We need a cover for the gearcase on a floor robot's right drive wheel. Datum: the axle, at the case's closed face; x forward, y up, z outward, in mm.

The case's open rim is at z 13.6. Its 1.8 mm wall follows a belt round circles of radius 19.1, 17.0 and 13.3 at x 0, 22.4 and 41.6, and 12.0 at (50.4, 12.1). Holes for 2.2 mm screws are at (-19.5, -9.5), (3, 21.5), (28, -19) and (62, 3.5).

Two 2 mm gear pins, at x 22.4 and 41.6, end at z 14.7. The gears end at 12.8. The axle's 6 mm journal ends at 15.6; it needs a bearing here for 25 N at 94 rpm. The whole case swings on a 4 mm pin through (60, -9), which also needs guiding.

A chassis wall stands at z 18 at its foot, at y -14, and leans in toward the case by 1 degree from there up. Expect dust and spray. Yearly number: 200,000.

The cover is a bearing plate as much as a lid. It is moulded in PC-ABS, 2 mm thick, to the case's outline. A lip 0.6 mm deep fits inside the wall with 0.1 mm of play and places the bearings before the screws go in.

The journal runs in a 6.2 mm blind hole. It bears over 2.6 mm, so 25 N gives 25 / (6 x 2.6) = 1.6 MPa. At 94 rpm the journal slides at 0.0295 m/s, which makes 0.047 MPa m/s, and dry polycarbonate stands only about 0.03. The bare plastic would wear too fast, so the hole must be packed at assembly with a grease that doesn't crack PC-ABS, such as a PAO grease; that raises the limit several times. The holes for the gear pins are blind too, so dust and water stay out and the pins can't creep out.

Small pads reach in to z 13.0 and leave the gears 0.2 mm. Outside, a boss over the journal rises to z 17.2 and one round the pivot to z 17.7. The second gives the pivot pin a bearing 4.1 mm long, and a web ties that bearing to the rest of the plate. The pivot's boss ends just short of the chassis wall, but a journal's boss of the same height would run 0.03 mm into it at its upper edge, where the wall has leaned in to z 17.67. At z 17.2 it clears the wall by 0.47 mm and leaves 1.1 mm over the hole. The 1.8 mm high head of the screw at (3, 21.5) would run 0.04 mm into the wall if it stood on the plate's face, so that screw's ear is 0.5 mm lower and 1.5 mm thick, and the head clears the wall by 0.46 mm. The whole ear is lowered, because a recess in it would leave a rim less than 0.5 mm thick round the head.

CAD program (build123d, mm):

```python
"""Right wheel cover."""

import math
from build123d import *

DRAFT = 1
THIN = 2
PLAY = 0.2
SMALL_CLEAR = 2.5
SMALL_BOSS = 5.2
SHIFT = 0.3
PINION_12 = (0.5, 12, SHIFT)
FIRST_WHEEL, FIRST_PINION = (0.5, 48, -SHIFT), (0.6, 12, SHIFT)
SECOND_WHEEL, SECOND_PINION = (0.6, 52, -SHIFT), (0.8, 12, SHIFT)
AXLE_GEAR = (0.8, 44, -SHIFT)
CASE_H, CASE_WALL, THRUST, GEAR_ROOM = 13.6, 1.8, 0.6, 1  # gearcases stand on z = 0, open toward +z
CASE_TOP = CASE_H + THIN
PIN_D = 2
PIN_L = 14
PIN_Z = 0.7
MOTOR_ROOM = 12
LARGE_FACE = dict(shaft=2.3, boss=10, boss_h=2, apart=16, thread=2.5, pitch=0.45, depth=3.6)  # of the 355 and 395 motors
ARM_PIVOT = (-60, -9)
ARM_EARS = [(19.5, -9.5), (-3, 21.5), (-28, -19), (-62, 3.5)]
PIVOT_D = 4


def polar(r, angle, at=(0, 0)):
    return (at[0] + r * math.cos(math.radians(angle)), at[1] + r * math.sin(math.radians(angle)))


def turned(point, angle, about=(0, 0)):
    x, y = point[0] - about[0], point[1] - about[1]
    return polar(math.hypot(x, y), math.degrees(math.atan2(y, x)) + angle, about)


def bearing(start, end):
    return math.degrees(math.atan2(end[1] - start[1], end[0] - start[0]))


def disc(d, at=(0, 0)):
    return Pos(*at) * Face(Wire.make_circle(d / 2))


def discs(d, places):
    return [disc(d, at) for at in places]


def arc(r, a0, a1, at=(0, 0)):
    return Edge.make_three_point_arc(*[(*polar(r, a, at), 0) for a in (a0, (a0 + a1) / 2, a1)])


def closed(edges):
    """The face inside edges that are joined end to start by straight lines."""
    links = [Edge.make_line(a @ 1, b @ 0) for a, b in zip(edges, [*edges[1:], edges[0]]) if (a @ 1 - b @ 0).length > 1e-6]
    face = Face(Wire([*edges, *links]))
    return face if face.normal_at().Z > 0 else -face


def hull(circles, grow=0):
    """The belt line round circles (centre, radius)."""
    outer = [max(circles, key=lambda c: turned(c[0], -a)[0] + c[1]) for a in range(360)]
    ring = [c for k, c in enumerate(outer) if c != outer[k - 1]]
    leave = [bearing(a[0], b[0]) - math.degrees(math.acos((a[1] - b[1]) / math.dist(a[0], b[0]))) for a, b in zip(ring, [*ring[1:], ring[0]])]
    return closed([arc(r + grow, leave[k - 1], leave[k - 1] + (leave[k] - leave[k - 1]) % 360, at) for k, (at, r) in enumerate(ring)])


def prism(sketch, z0, z1, draft=None, on=Plane.XY):
    """Extrudes a sketch from z0 to z1, narrowing toward z1. Walls to 3 mm go without draft."""
    draft = DRAFT * (abs(z1 - z0) > 3) if draft is None else draft
    solids = []
    for face in [f for s in (sketch if isinstance(sketch, list) else [sketch]) for f in s.faces()]:
        solid = Solid.extrude(Pos(0, 0, z0) * face, (0, 0, z1 - z0))
        if draft:
            sides = [f for f in solid.faces() if abs(f.normal_at().Z) < 0.5]
            solid = solid.draft(sides, Plane((0, 0, z0), z_dir=(0, 0, z1 - z0)), draft)
        solids.append(on.location * solid)
    return solids


def pad(sketch, z0, z1, draft=None, on=Plane.XY):
    add(prism(sketch, z0, z1, draft, on))


def pocket(sketch, z0, z1, draft=None, on=Plane.XY):
    add(prism(sketch, z0, z1, draft, on), mode=Mode.SUBTRACT)


def holes(d, places, z0, z1, on=Plane.XY):
    pocket(discs(d, places), z0, z1, 0, on)


def tip_radius(gear):
    module, teeth, shift = gear
    return module * (teeth / 2 + 0.9 + shift)


def spacing(a, b):
    return a[0] * (a[1] + b[1]) / 2


def train(*stages, face=LARGE_FACE):
    """Stages from the output back to the motor, each (wheel, pinion, direction): the centres of all shafts and the room round each."""
    centres = [(0, 0)]
    for wheel, pinion, direction in stages:
        centres.append(polar(spacing(wheel, pinion), direction, centres[-1]))
    radii = [tip_radius(wheel) + GEAR_ROOM for wheel, _, _ in stages] + [MOTOR_ROOM]
    ratio = math.prod(wheel[1] / pinion[1] for wheel, pinion, _ in stages)
    return dict(stages=stages, centres=centres, room=list(zip(centres, radii)), ratio=ratio, across=stages[-1][2] + 90, face=face)


WHEEL_STAGES = [(AXLE_GEAR, SECOND_PINION, 180), (SECOND_WHEEL, FIRST_PINION, 180), (FIRST_WHEEL, PINION_12, 126)]
LEFT_WHEEL_TRAIN = train(*WHEEL_STAGES)


def case_lid(gears, ears):
    """A gearcase's cover, located by a lip."""
    pins = gears["centres"][1:-1]
    pad([hull(gears["room"], CASE_WALL), *discs(SMALL_BOSS, ears)], CASE_H, CASE_TOP)
    pad([hull(gears["room"], -0.1) - hull(gears["room"], -1.3), *discs(5, pins)], CASE_H, CASE_H - THRUST)
    holes(PIN_D + 0.1, pins, CASE_H - THRUST, PIN_Z + PIN_L + PLAY)
    holes(SMALL_CLEAR, ears, CASE_H, CASE_TOP)


def make_left_wheel_cover():
    with BuildPart() as cover:
        pad(hull([(ARM_PIVOT, 5), (LEFT_WHEEL_TRAIN["centres"][2], 9)]), CASE_H, CASE_TOP)
        case_lid(LEFT_WHEEL_TRAIN, ARM_EARS)
        pad(disc(10), CASE_H, CASE_H - THRUST)
        # the chassis wall leans in toward the top: the journal's boss is lower than the pivot's, and the upper screw's ear lower than the plate
        pad(disc(10), CASE_TOP, CASE_TOP + 1.6)
        pad(disc(8, ARM_PIVOT), CASE_TOP, CASE_TOP + 2.1)
        pocket(disc(SMALL_BOSS + 0.4, ARM_EARS[1]), CASE_TOP, CASE_TOP - 0.5)
        holes(6 + PLAY, [(0, 0)], CASE_H - THRUST, CASE_TOP + 0.5)
        holes(PIVOT_D + PLAY, [ARM_PIVOT], CASE_H, CASE_TOP + 2.1)
    return cover.part


left = make_left_wheel_cover()
with BuildPart() as cover:
    mirror(left, Plane.YZ)

result = cover.part
```
